Inside the shock absorber of a rail cart's coupling, this piece joins a sliding rod to its spring. All sizes are about the rod's axis.

- Rod: steel, 20 mm, held by a 5 mm cross pin.
- The pin runs on into a lengthwise slot, 5.2 mm wide, in one side of the surrounding aluminium tube. This keeps the coupling upright.
- Tube bore: 31 mm.
- Spring: 29.5 mm outside, 19.5 mm inside. It presses one face with 370 to 1,120 N over a 40 mm stroke.
- At full extension the other face lands on a flat ring with a 20 mm bore.
- Tow pull through the pin: up to 2,400 N.
- Works in vacuum, without oil.
- Four a year.

A plain ring does this job: the spring needs a flat face and the pin needs a wall to bear in. I turn it from phosphor bronze, which is unlike both the steel rod and the aluminium tube, so it is less likely to seize to either in vacuum.

The outside is 30.8 mm, 0.2 mm under the tube's bore, so the piston slides freely and still supports nearly the whole spring end. The bore is 20 mm. That leaves walls of 5.4 mm, and at 2,400 N the pin bears on them with 2,400/(2 × 5.4 × 5) = 44 MPa.

A thickness of 12 mm leaves 3.5 mm of metal on each side of the pin. The cross hole is reamed 0.02 mm under size, so the pin is held by the piston itself. Small chamfers ease it into the tube and onto the rod.

CAD program (CadQuery, mm):

```python
"""Piston. Its pin runs on into the tube's slot, and keeps the coupler upright."""

import cadquery as cq

ROD_D = 20
PISTON_T = 12
PISTON_PIN_D = 5
SPRING_BORE = 31
TIGHT = {d: round(d - (0.02 if d < 20 else 0.04), 2) for d in (3, 4, 5, 6, 8, 10, 12, 20)}  # undersize reamers for dowels
LEAD = 0.5  # lead-in chamfer

piston = (
    cq.Workplane("XY")
    .circle((SPRING_BORE - 0.2) / 2)
    .circle(ROD_D / 2)
    .extrude(PISTON_T)
    .edges("%CIRCLE")
    .chamfer(LEAD)
)

pin_hole = (
    cq.Workplane("YZ", origin=(0, 0, PISTON_T / 2))
    .circle(TIGHT[PISTON_PIN_D] / 2)
    .extrude(SPRING_BORE / 2, both=True)
)
piston = piston.cut(pin_hole)

result = piston
```
